A spraying drone's frame has two channel-shaped side members whose webs face each other 262 mm apart, with 40 mm between their flanges; this part ties them together near each end of the frame and rests on the lower flanges. Measured from its own middle, M5 countersunk screws enter each end 10 mm to either side of the centre line. A deck or socket on top takes four M4 screws at 10 mm along the frame and 45 mm across. From below, the landing-leg sockets take M5 screws on the line 10 mm toward the frame's middle, 77 and 93 mm to each side. In a 2 g landing the legs bend it with 31 N m from both ends; 6,000 are needed a year.

The two end moments are equal, so the whole middle of the bar sees 31 N m and one constant section suits it. I extrude it in 6061-T6, 35 mm wide and 10 mm thick, saw it to 262 mm, then drill, tap and anodise.

A 12 x 6 mm void runs along the centre. It takes out 20% of the metal but only 7% of the bending stiffness, and every screw line, 10 mm off centre, still has solid metal. The weakest section is at the paired M4 holes: 27 mm of width is left, about 410 mm3, so 31 N m gives 76 MPa, less than a third of yield. The 10 mm thickness lets the leg screws engage 9 mm of thread. M5 threads in the ends leave 2.5 mm above and below, which is enough there because the bending has not yet built up.

CAD program (CadQuery, mm):

```python
"""Cross member."""

import math
import cadquery as cq

PITCH = {3: 0.5, 4: 0.7, 5: 0.8, 6: 1, 8: 1.25, 12: 1.5}
FRAME_Y = 136
CHANNEL_T = 5
FLANGE_Y = 121  # line of the screws in the side members' flanges
CROSS_W = 35
CROSS_T = 10
CROSS_SCREWS = (-10, 10)
CROSS_HALF = FRAME_Y - CHANNEL_T
CROSS_TAPS = [(x, y) for x in CROSS_SCREWS for y in (-45, 45)]
WING_SCREWS = (28, 44)
WING_TAPS = [(CROSS_SCREWS[0], s * (FLANGE_Y - y)) for y in WING_SCREWS for s in (-1, 1)]


def slope(angle):
    return math.tan(math.radians(angle))


def drill_point(d):
    return d / 2 / slope(59)


def tap_profile(d, depth):
    r = d / 2
    core, run = r - PITCH[d] / 2, depth + 2 * PITCH[d]
    return [(0, 0), (r, 0), (r, depth), (core, depth), (core, run), (0, run + drill_point(2 * core))]


channel = (
    cq.Workplane("XZ")
    .rect(12, 6)
    .extrude(CROSS_HALF, both=True)
    .edges("|Y")
    .fillet(2)
)

member = (
    cq.Workplane("XY")
    .box(CROSS_W, 2 * CROSS_HALF, CROSS_T)
    .cut(channel)
    .faces(">Z")
    .workplane(origin=(0, 0, 0))
    .pushPoints(WING_TAPS)
    .hole(5)
    .faces(">Z")
    .workplane(origin=(0, 0, 0))
    .pushPoints(CROSS_TAPS)
    .hole(4)
)

for x in CROSS_SCREWS:
    end_tap = (
        cq.Workplane("XY", origin=(x, -CROSS_HALF, 0))
        .polyline(tap_profile(5, 13))
        .close()
        .revolve(360, (0, 0), (0, 1))
    )
    member = member.cut(end_tap).cut(end_tap.mirror("XZ"))

result = member
```
